On a robot's waist, a servo motor drives a 78-tooth wheel of module 2 (20° pressure angle, 14 mm wide) whose axis lies 100 mm from the motor's. Design the gear on the motor shaft. Measured down from the motor's flange face, the shaft has its shoulder at 4 mm and ends at 45 mm; it is 22 mm thick with a 6 mm key and an M6 thread in its end. The wheel lies between 31 and 45 mm. The gear turns in a 54 mm bore, in grease, at up to 3,370 rev/min, with peaks of 10.6 N m both ways. The maker can't grind tooth flanks. Yearly need: 400.

Centre distance and wheel leave 22 teeth, 48 mm over the tips, which clears the bore by 3 mm all round. The peak tooth force is 10.6 / 0.022 m = 482 N, only about 50 MPa at the root, so wear decides the steel: 16MnCr5, case hardened. The flanks stay as hobbed, while bore and end faces are ground after hardening, so that the gear runs true on the shaft.

The teeth are 16 mm wide, 1 mm more than the wheel on each side, so small height errors don't narrow the contact. Above them a 36 mm hub runs up to the shaft's shoulder. It is thinner than the 39 mm root circle, so the hob runs out freely. The keyway leaves 5.4 mm of steel under the teeth.

At 42 mm long the gear stands 1 mm beyond the shaft's end, so an end screw and washer clamp the gear and not the shaft.

The part in CadQuery (millimetres):

```python
"""Waist pinion. z = 0 is the gear's lower end, 46 mm below the motor's flange face, and z points up to the motor.

PAD_TOP (the motor's flange face) and WHEEL_FOOT (the wheel's underside) are heights over the robot's foot.
"""

from math import atan2, cos, degrees, pi, radians, sin, tan
import cadquery as cq


def polar(r, angle):
    return r * cos(radians(angle)), r * sin(radians(angle))


MOTOR_SHAFT = 22
MOTOR_KEY = 6
MODULE = 2
PINION_TEETH = 22
BACKLASH = 0.08
PAD_TOP = 246
WHEEL_FOOT = 201
WHEEL_WIDE = 14
SHAFT_SHOULDER = 4
GEAR_R = MODULE * (PINION_TEETH + 2) / 2
GEAR_TOP = WHEEL_WIDE + 2
HUB_R = 36 / 2
HUB_TOP = PAD_TOP - SHAFT_SHOULDER - WHEEL_FOOT + 1
BORE_R = MOTOR_SHAFT / 2
LEAD = 0.5
KEY_PROUD = 2.8  # DIN 6885 hub keyway, 6 wide


def tooth_gap(teeth, height):
    """The first gap of an involute wheel, 20 degrees, with a tooth on +x."""
    pitch_r = MODULE * teeth / 2
    base_r, root_r, tip_r = pitch_r * cos(radians(20)), pitch_r - 1.25 * MODULE, pitch_r + 1.1 * MODULE
    low = max(base_r, root_r)

    def half_gap(r):
        roll = (r * r / base_r ** 2 - 1) ** 0.5
        return degrees(pi / 2 / teeth + BACKLASH / 2 / pitch_r - tan(radians(20)) + radians(20) + roll - atan2(roll, 1))

    radii = [low + (tip_r - low) * f for f in (0, 0.1, 0.25, 0.5, 0.75, 1)]
    flanks = [[polar(r, 180 / teeth + s * half_gap(r)) for r in radii] for s in (-1, 1)]
    roots = [polar(root_r, 180 / teeth + s * half_gap(low)) for s in (-1, 1)]
    return (
        cq.Workplane("XY")
        .moveTo(*flanks[0][0])
        .spline(flanks[0][1:], includeCurrent=True)
        .lineTo(*flanks[1][-1])
        .spline(flanks[1][-2::-1], includeCurrent=True)
        .lineTo(*roots[1])
        .lineTo(*roots[0])
        .close()
        .extrude(height)
    )


# (radius, z) all the way round, with a lead-in on every edge
pinion = (
    cq.Workplane("XZ")
    .polyline([
        (GEAR_R - LEAD, 0),
        (GEAR_R, LEAD),
        (GEAR_R, GEAR_TOP - LEAD),
        (GEAR_R - LEAD, GEAR_TOP),
        (HUB_R, GEAR_TOP),
        (HUB_R, HUB_TOP - LEAD),
        (HUB_R - LEAD, HUB_TOP),
        (BORE_R + LEAD, HUB_TOP),
        (BORE_R, HUB_TOP - LEAD),
        (BORE_R, LEAD),
        (BORE_R + LEAD, 0),
    ])
    .close()
    .revolve(360, (0, 0, 0), (0, 1, 0))
)

gap = tooth_gap(PINION_TEETH, GEAR_TOP)
for k in range(PINION_TEETH):
    pinion = pinion.cut(gap.rotate((0, 0, 0), (0, 0, 1), 360 * k / PINION_TEETH))

keyway = cq.Workplane("XY").box(BORE_R + KEY_PROUD, MOTOR_KEY, 100, centered=(False, True, True))

result = pinion.cut(keyway)
```
